The hinge-side wall of an outdoor solar combiner box. It joins two end walls and the back sheet, and carries the door.

- Heights run from the box's back face, lengths from mid-wall, depths inward from a wall's outer face.
- End walls: outer faces 279 mm apart. Each has a ledge with its top at 97 mm, a rim 18.8 mm in, and a flat sealing land at 121.55 mm, 12 to 17.6 mm in. The land must continue round both corners.
- Seal: presses 0.28 N/mm on the land, 16 mm in.
- Door skirt: flush outside, down to 100 mm.
- Hinges: M5 studs at 86.5 mm, ±70 and ±110 mm along. Flat rubber pads cover 78.5 to 94.5 mm.
- Inside: an M6 earth stud and cable anchors, without leaks.
- A hanging flange laps the lowest 12 mm and carries half of 7.5 kg.
- IP65, -25 to 55 °C, must not burn.
- 0.5 kg at most, at low cost; 3,000 a year.

The wall must not burn and must hold a stud without a hole, so it is weldable metal. Mild steel is the cheapest. At 1.2 mm it weighs about 0.37 kg; 2 mm would give 0.62 kg, over the limit.

It is laser-cut, bent three times, welded in and powder-coated. The bends make the ledge, the rim and an 8 mm lip turned outward. The outside radius of 2.4 mm leaves the lip flat from 12 to 17.6 mm in, as the land requires. The seal bends the ledge most where it meets the wall: 0.28 × 14.8 / (1.2² / 6) = 17 MPa, which is low for steel.

The only openings are four 5.5 mm holes for the hinge studs. The ledge's bend starts at 94.6 mm, just above the rubber pads, so they lie on flat metal.

The upright ends meet the end walls inner edge to inner edge, which leaves an open outside corner for the weld. Ledge, rim and lip are mitred, so the land turns the corner at one height.

The part in CadQuery (millimetres):

```python
"""Hinge wall."""

import cadquery as cq

D = 279
H = 126
T = 1.2  # sheet and inside bend radius
SEAM = 0.05  # edges meet corner to corner so far apart; the dressed bead is left out
SHOULDER_Z, SHOULDER_W, LIP = 97, 20, 8
DOOR_H = 26
GASKET_T = 5
SQUEEZE = 0.35
RIM_Z = H - T - GASKET_T * (1 - SQUEEZE)
HINGE_Y = (-90, 90)
HINGE_Z = (SHOULDER_Z + H - DOOR_H) / 2
HINGE_STUD_Y = (-20, 20)
HINGE_STUD_Z = 12
HINGE_HOLE = 5.5
BODY_HINGE_HOLES = [(y + stud, HINGE_Z - HINGE_STUD_Z) for y in HINGE_Y for stud in HINGE_STUD_Y]


def folded_wall(length, foot):
    """A wall along x from z = foot up, its outer face on y = 0, mitred at both ends for a corner weld."""
    end, depth = length / 2 - SEAM, 2 * SHOULDER_W
    mitre = (
        cq.Workplane("XY", origin=(0, 0, foot - 1))
        .polyline([(-end - depth, -depth), (end + depth, -depth), (end - depth, depth), (depth - end, depth)])
        .close()
        .extrude(H - foot + 2)
    )
    # the folded faces bound a block, which is closed behind the wall and above the lip
    block = (
        cq.Workplane("YZ", origin=(-length / 2, 0, 0))
        .moveTo(T, foot)
        .lineTo(T, SHOULDER_Z - 2 * T)
        .tangentArcPoint((T, T))
        .lineTo(SHOULDER_W - 2 * T, SHOULDER_Z - T)
        .tangentArcPoint((2 * T, 2 * T))
        .lineTo(SHOULDER_W, RIM_Z - 2 * T)
        .tangentArcPoint((-2 * T, 2 * T))
        .lineTo(SHOULDER_W - LIP, RIM_Z)
        .lineTo(-T, H)
        .lineTo(-T, foot)
        .close()
        .extrude(length)
        .intersect(mitre)
    )
    skin = block.faces("(#X or %CYLINDER) exc (>Z or <Z or <Y)")
    first, *rest = [face.thicken(-T) for face in skin.vals()]
    return cq.Workplane(obj=first.fuse(*rest).clean())


holes = cq.Workplane("XZ").pushPoints(BODY_HINGE_HOLES).circle(HINGE_HOLE / 2).extrude(-T)

result = folded_wall(D, 0).cut(holes)
```
